In a robot gripper, this piece ties the gripping servo and the upper ends of both jaw pivots to the wrist. Measure x from the wrist's axis toward the tips, y from the centre line and z from the jaws' mid plane. The wrist's flat face lies at x = 34, with M3 screws from behind at z = 5.5, y = ±18 and ±31.5; nuts can be held only at the outer two. M4 pivot bolts stand at (82.5, ±18.75) and clamp sleeves that end at z = 11.5. The servo stands on a 58 x 25 mm riser about (55, 13.5), its long side along y. Its 20 mm horn comes through at (55, 3.4) to a pinion 28.5 across whose teeth reach z = 9.4. Its M3 screws come down at x = 50 and 60, y = -11.3 and 38.2; the latter pair goes on into posts. A matching palm fills the space below z = -1. The jaws' teeth need looking at and greasing. The servo gives up to 1.76 N m; 300 a year.

A flat plate with one flange turned down does the whole job, so I cut and fold it from 2 mm 5052 aluminium. The plate lies at z = 11.5 to 13.5, on the ends of the sleeves. It is 85 mm wide near the wrist, so the riser stands on it over its full length. The flange bolts to the wrist's face and stops at z = 1, clear of the lower palm.

The two inner flange screws and the two riser screws at y = -11.3 get clinch nuts, because no spanner reaches them. Under the plate there is a second reason: a plain nut 2.4 mm high would reach z = 9.1 and foul the pinion's teeth, while the clinch nut's 1.5 mm body stays clear.

A 22 mm hole lets the horn through. A small window between the pivots shows the mesh of the jaws and lets grease in; it stays 11 mm from each pivot's centre, while the plate's outer edge comes to 9 mm. The pivot holes are drilled to 4.2 mm after cutting, since they set the distance between the gears.

The part in FreeCAD (millimetres):

```python
"""Upper palm."""

import math
import FreeCAD as App
import Part
from FreeCAD import Vector

SHEET = 2  # thickness of the sheet
BEND_R = 2
BEND = BEND_R + SHEET  # outside radius
M3_CLEAR = 3.4
CLINCH = {3: (4.2, 6.3, 1.5), 4: (5.4, 7.9, 2)}  # self-clinching nuts: hole, body, height
SERVO_L = 40.4
SERVO_NOSE = 10.1  # axis to the nearer end
SERVO_MID = SERVO_L / 2 - SERVO_NOSE
LUG_PITCH = 49.5
LUG_ACROSS = 10
LUG_NEAR, LUG_FAR = SERVO_MID - LUG_PITCH / 2, SERVO_MID + LUG_PITCH / 2
LUG_HOLES = [(-x, s * LUG_ACROSS / 2) for x in (LUG_NEAR, LUG_FAR) for s in (-1, 1)]
HORN_D = 20
WRIST_WEB = 32
GRIP_MODULE, JAW_TEETH, GRIP_PINION = 1.5, 25, 17
PIVOT_X, PIVOT_Y = 82.5, GRIP_MODULE * JAW_TEETH / 2
GRIP_SERVO_X = 55
GRIP_SERVO_Y = PIVOT_Y - math.sqrt((GRIP_MODULE * (JAW_TEETH + GRIP_PINION) / 2) ** 2 - (PIVOT_X - GRIP_SERVO_X) ** 2)
JAW_GAP, THRUST_T, END_PLAY = 15, 1.6, 0.4  # the play is a side, before coating
JAW_OUT = JAW_GAP / 2 + SHEET
PALM_IN = JAW_OUT + THRUST_T + END_PLAY
PALM_OUT = PALM_IN + SHEET
SLEEVE_BORE = 4.2
PALM_BACK, PALM_FLANGE, PALM_FLANGE_END = WRIST_WEB + SHEET, 35, 1
PALM_EDGE = [(93, 26.5, 9), (81, 28, 3), (77, 31.5, 3), (68.5, 30.5, 2), (68.5, 34.5, 1), (70.5, 36, 1), (70.5, 39.5, 1), (67.5, 42.5), (41.5, 42.5), (39.5, 40.5), (39.5, PALM_FLANGE)]
PALM_WINDOW_X, PALM_WINDOW_L, PALM_WINDOW_R = 80.5, 12.5, 11
PALM_BOLT_Z, PALM_BOLT_IN, PALM_BOLT_OUT = 5.5, 18, 31.5
X = Vector(1, 0, 0)
Z = Vector(0, 0, 1)


def outline(*corners):
    """A polygon; a third number rounds that corner."""
    turns = []
    for before, corner, after in zip(corners[-1:] + corners[:-1], corners, corners[1:] + corners[:1]):
        p = Vector(corner[0], corner[1], 0)
        if len(corner) == 3:
            r = corner[2]
            a = (Vector(before[0], before[1], 0) - p).normalize()
            b = (Vector(after[0], after[1], 0) - p).normalize()
            half = a.getAngle(b) / 2
            length = r / math.tan(half)
            middle = (a + b).normalize() * (r / math.sin(half) - r)
            turns.append((p + a * length, p + middle, p + b * length))
        else:
            turns.append((p,))
    edges = []
    for turn, following in zip(turns, turns[1:] + turns[:1]):
        if len(turn) == 3:
            edges.append(Part.Arc(*turn).toShape())
        edges.append(Part.LineSegment(turn[-1], following[0]).toShape())
    return Part.Face(Part.Wire(edges))


def both_sides(half):
    """Corners on the +y side, followed by their mirror images."""
    return [*half, *[(x, -y, *r) for x, y, *r in reversed(half)]]


def holes(d, *centres):
    return [Part.makeCylinder(d / 2, SHEET, Vector(x, y, 0)) for x, y in centres]


def bend(start, end, first, last, t=SHEET, r=BEND_R):
    """A bend in sheet about the line from start to end, between two outward normals."""
    middle = (first + last).normalize()
    inner = [start + n * r for n in (first, middle, last)]
    outer = [start + n * (r + t) for n in (first, middle, last)]
    profile = Part.Wire([
        Part.Arc(*outer).toShape(),
        Part.LineSegment(outer[2], inner[2]).toShape(),
        Part.Arc(*reversed(inner)).toShape(),
        Part.LineSegment(inner[0], outer[0]).toShape(),
    ])
    return Part.Face(profile).extrude(end - start)


INNER_BOLTS = [(i * PALM_BOLT_IN, k * PALM_BOLT_Z) for k in (1, -1) for i in (-1, 1)]
OUTER_BOLTS = [(i * PALM_BOLT_OUT, PALM_BOLT_Z) for i in (-1, 1)]
GRIP_LUGS = [(GRIP_SERVO_X + y, GRIP_SERVO_Y - x) for x, y in LUG_HOLES]  # two with clinch nuts under the palm, then the two over the posts
s = 1
openings = holes(HORN_D + 2, (GRIP_SERVO_X, GRIP_SERVO_Y)) + holes(CLINCH[3][0], *GRIP_LUGS[:2])
clinched = INNER_BOLTS[:2]
bolts = OUTER_BOLTS

root, fold = PALM_BACK + BEND, s * (PALM_OUT - BEND)
pivots = [(PIVOT_X, -PIVOT_Y), (PIVOT_X, PIVOT_Y)]

plate = outline(*both_sides([*PALM_EDGE, (root, PALM_FLANGE)])).extrude(Z * SHEET)
# to see and grease the jaws' teeth
window = Part.makeBox(PALM_WINDOW_L, 2 * PALM_WINDOW_R, SHEET, Vector(PALM_WINDOW_X - PALM_WINDOW_L / 2, -PALM_WINDOW_R, 0))
window = window.cut(holes(2 * PALM_WINDOW_R, *pivots))
plate = plate.cut([window, *holes(SLEEVE_BORE, *pivots), *holes(M3_CLEAR, *GRIP_LUGS[2:]), *openings])
plate.translate(Z * (s * (PALM_IN + SHEET / 2) - SHEET / 2))

flange = outline((-PALM_FLANGE, fold), (PALM_FLANGE, fold), (PALM_FLANGE, s * PALM_FLANGE_END, 1), (-PALM_FLANGE, s * PALM_FLANGE_END, 1)).extrude(Z * SHEET)
flange = flange.cut(holes(CLINCH[3][0], *clinched) + holes(M3_CLEAR, *bolts))
# stand the flange up: x to y, y to z, z to x
flange.Placement = App.Placement(X * PALM_BACK, App.Rotation(Vector(1, 1, 1), 120))

corner = bend(Vector(root, -PALM_FLANGE, fold), Vector(root, PALM_FLANGE, fold), Z * s, X * -1)

result = plate.fuse([flange, corner]).removeSplitter()
Part.show(result)
```
